This plate is the floor of a small maze robot and carries everything else. Its underside runs 3.5 mm above the ground. Positions are in mm from the middle of the axle, with x along the axle and forward as −y.

- M3 pillars: (±24.5, ±55), (±61.5, ±21.5), (0, −28), (±24.5, −24.5)
- M3 screws for the motor mounts: (±42.5, ±13); for the battery tray: (−9.5, 10)
- Ball unit: a 10 mm sleeve at (0, −50), made to clamp a 3 mm plate
- Battery strap: 10 mm wide, round a pack 43 mm wide centred at y = −11
- Wheels: 33 mm diameter, from x = ±50 outward, axle 13 mm above the underside

M3 heads below are 1.65 mm high. A hard start tips the robot back onto a 0.2 mm glide strip at y = 56 to 62, which must touch first. The robot turns inside a 160 mm circle. Pupils should see through it. We need 300 a year.

Seeing through it and 300 a year point to 3 mm acrylic sheet, laser-cut in one setting with no tooling. The ball unit's clamp fixes the thickness.

Each wheel gets a notch 33 mm wide with its floor at x = ±49, 1 mm from the hub. At deck height the wheel is only about 26 mm long, so about 3 mm stays free at each end. Tapering flanks and rounded ears keep the farthest point about 73 mm from the centre.

Sixteen 3.2 mm holes take the M3 screws, a 10.3 mm hole takes the sleeve, and two 3 × 12 mm slots pass the strap close beside the pack.

The two rear screws need more. Their heads would touch the floor at about 2 degrees of tilt, before the strip does at 3. So I turn the plate over and mill counterbores 6.5 mm wide and 1.4 mm deep, which leave 1.6 mm of acrylic under each head. They are flat, because a countersunk cone would wedge the acrylic apart.

The model, in CadQuery:

```python
"""Lower deck."""

import math
import cadquery as cq

DECK_T = 3
M3_HOLE = 3.2
SINK_D, SINK_DEPTH = 6.5, 1.4  # counterbores take in most of the two heads under the tail; a cone would split the acrylic
DECK_ENDS = [(62.5, 250), (-61.5, 600)]  # rear and front: y of the end, radius of its flanks
DECK_CORNER_X = 26.5  # where flank and end would meet
DECK_EAR_X = 73  # where flank and notch would meet
CORNER_R, EAR_R = 24, 2.5
NOTCH_X, NOTCH_Y, NOTCH_R = 49, 16.5, 0.5
END_PILLAR = (24.5, 55)
EAR_PILLAR = (61.5, 21.5)
MOTOR_X = 61
GEARBOX_L = 9
MOTOR_L = 15
MOTOR_BACK = GEARBOX_L + MOTOR_L
CLAMP_L = 11
CLAMP_SCREW_Y = 13
CLAMP_X = MOTOR_X - MOTOR_BACK
CASTER_Y = -50
CASTER_HOLE = 10.3
FRONT_SENSOR_Y = -28
SIDE_SENSOR, SIDE_SENSOR_AIM = (24.5, -24.5), 15
BATTERY_W = 43
BATTERY_Y = -11
STRAP_W = 10
STRAP_SLOT = (BATTERY_W / 2 + DECK_T / 2, BATTERY_Y, DECK_T, STRAP_W + 2, 0.5)
BATTERY_SOCKET = (-9.5, 33)
STOP_SCREW = (BATTERY_SOCKET[0], 10)


def four(x, y):
    return [(-x, -y), (x, -y), (x, y), (-x, y)]


DECK_PILLARS = four(*END_PILLAR) + four(*EAR_PILLAR)
SENSORS = [(0, FRONT_SENSOR_Y, -90), (*SIDE_SENSOR, -SIDE_SENSOR_AIM), (-SIDE_SENSOR[0], SIDE_SENSOR[1], 180 + SIDE_SENSOR_AIM)]  # x, y, heading
SENSOR_PILLARS = [(x, y) for x, y, _ in SENSORS]
CLAMP_SCREWS = four(CLAMP_X + CLAMP_L / 2, CLAMP_SCREW_Y)
TAIL_SCREWS = four(*END_PILLAR)[2:]
FLOOR_SCREWS = DECK_PILLARS + SENSOR_PILLARS + [STOP_SCREW]
LOWER_SCREWS = FLOOR_SCREWS + CLAMP_SCREWS


def deck_plate():
    (rear_y, rear_r), (front_y, front_r) = DECK_ENDS
    half = (
        cq.Workplane("XY")
        .moveTo(0, rear_y)
        .lineTo(DECK_CORNER_X, rear_y)
        .radiusArc((DECK_EAR_X, NOTCH_Y), rear_r)
        .lineTo(NOTCH_X, NOTCH_Y)
        .lineTo(NOTCH_X, -NOTCH_Y)
        .lineTo(DECK_EAR_X, -NOTCH_Y)
        .radiusArc((DECK_CORNER_X, front_y), front_r)
        .lineTo(0, front_y)
        .close()
        .extrude(DECK_T)
    )
    for end_y, _ in DECK_ENDS:
        notch_y = math.copysign(NOTCH_Y, end_y)
        corner, ear, notch = (DECK_CORNER_X, end_y), (DECK_EAR_X, notch_y), (NOTCH_X, notch_y)
        for at, radius in ((corner, CORNER_R), (ear, EAR_R), (notch, NOTCH_R)):
            half = half.edges("|Z").edges(cq.selectors.NearestToPointSelector((*at, DECK_T / 2))).fillet(radius)
    return half.mirror("YZ", union=True)


def strap_slots():
    x, y, width, length, radius = STRAP_SLOT
    return (
        cq.Workplane("XY")
        .pushPoints([(-x, y), (x, y)])
        .rect(width, length)
        .extrude(DECK_T)
        .edges("|Z")
        .fillet(radius)
    )


deck = (
    deck_plate()
    .cut(strap_slots())
    .cut(cq.Workplane("XY").center(0, CASTER_Y).circle(CASTER_HOLE / 2).extrude(DECK_T))
    .cut(cq.Workplane("XY").pushPoints(LOWER_SCREWS).circle(M3_HOLE / 2).extrude(DECK_T))
    .cut(cq.Workplane("XY").pushPoints(TAIL_SCREWS).circle(SINK_D / 2).extrude(SINK_DEPTH))
)

result = deck
```
